- A drone's engine, 2.2 kg with its propeller and fittings, hangs from a metal plate on four rubber mounts behind the firewall. If the rubber tears, two of these must keep the plate on the aircraft.
- In normal running the plate moves up to 2 mm any way and must not touch them.
- Datum: the firewall's rear face. The firewall is 6 mm of plywood, with an 8.2 mm hole for each snubber and an M5 threaded metal plate on its front.
- The engine plate's front face is 15 mm behind the datum. It is 4 mm thick and has a 13 mm hole for each snubber.
- Rubber mounts, 20 mm across, stand 30 mm above and below each snubber's axis.
- Worst case: 65 N of engine weight at 3 g, centred about 125 mm behind the plate, shared by the two.
- Warm, oily surroundings. 80 a year.

I make it a headed sleeve on an M5 bolt, turned from 6061 bar in one chucking and anodised.

The 8 mm shank leaves 2.5 mm all round in the plate's hole. At 29.5 mm long, the sleeve puts its head 2.5 mm behind the plate. Normal shake of 2 mm therefore never touches it.

The head is 20 mm across and 2 mm thick. If the plate drops until its hole rests on the shank, the hole's far edge is 9 mm from the axis, and the head still covers it by 1 mm.

The sleeve runs right through the firewall and lands on the threaded plate. The bolt clamps metal to metal, so plywood that shrinks or softens cannot loosen it. The gap at the head does follow the plywood, because the rubber mounts stand on its rear face: it widens as the firewall shrinks, and a firewall 0.5 mm too thick leaves only the 2 mm of the shake. Measure the gap once the engine is on. Where it is 2 mm or less, fit a sleeve that is longer by what the gap lacks of 2.5 mm.

With the rubber gone, the plate slides back to the heads, and each shank takes 32 N about 20 mm from the firewall. The tilting engine pulls on each bolt with roughly 135 N, which is little for M5. That pull lands on the head's upper rim, up to 10 mm off the axis, and bends the shank the same way. Together they make 2 N m, some 50 MPa, about a fifth of the yield strength of 6061-T6.

The part in OpenSCAD (millimetres):

```openscad
// Engine snubber.
//
// z = 0 is the head's rear face, 23.5 mm behind the firewall's rear face, and z runs forward.
// POD_TAIL is the place of that firewall face along the aircraft, counted aft.

$fn = 96;

THICK_PLY = 6;
CLEAR_5 = 5.5;  // clearance hole
POD_TAIL = 390;
FIREWALL = POD_TAIL - THICK_PLY;
ISOLATOR = 15;
ENGINE_PLATE = 4;
PLATE_Y = POD_TAIL + ISOLATOR;
// two of them catch the engine plate if the rubber gives way
SNUBBER_D = 8;
SNUBBER_HEAD = [20, 2];  // diameter, thickness
SNUBBER_PLAY = 2.5;
SNUBBER_END = PLATE_Y + ENGINE_PLATE + SNUBBER_PLAY + SNUBBER_HEAD[1];

module snubber_outline() {
    length = SNUBBER_END - FIREWALL;
    r = SNUBBER_D / 2;
    head = SNUBBER_HEAD[0] / 2;
    polygon([
        [CLEAR_5 / 2, 0],
        [head - 0.4, 0],
        [head, 0.4],
        [head, SNUBBER_HEAD[1]],
        [r, SNUBBER_HEAD[1]],
        [r, length - 0.4],
        [r - 0.4, length],
        [CLEAR_5 / 2, length]
    ]);
}

rotate_extrude() snubber_outline();
```
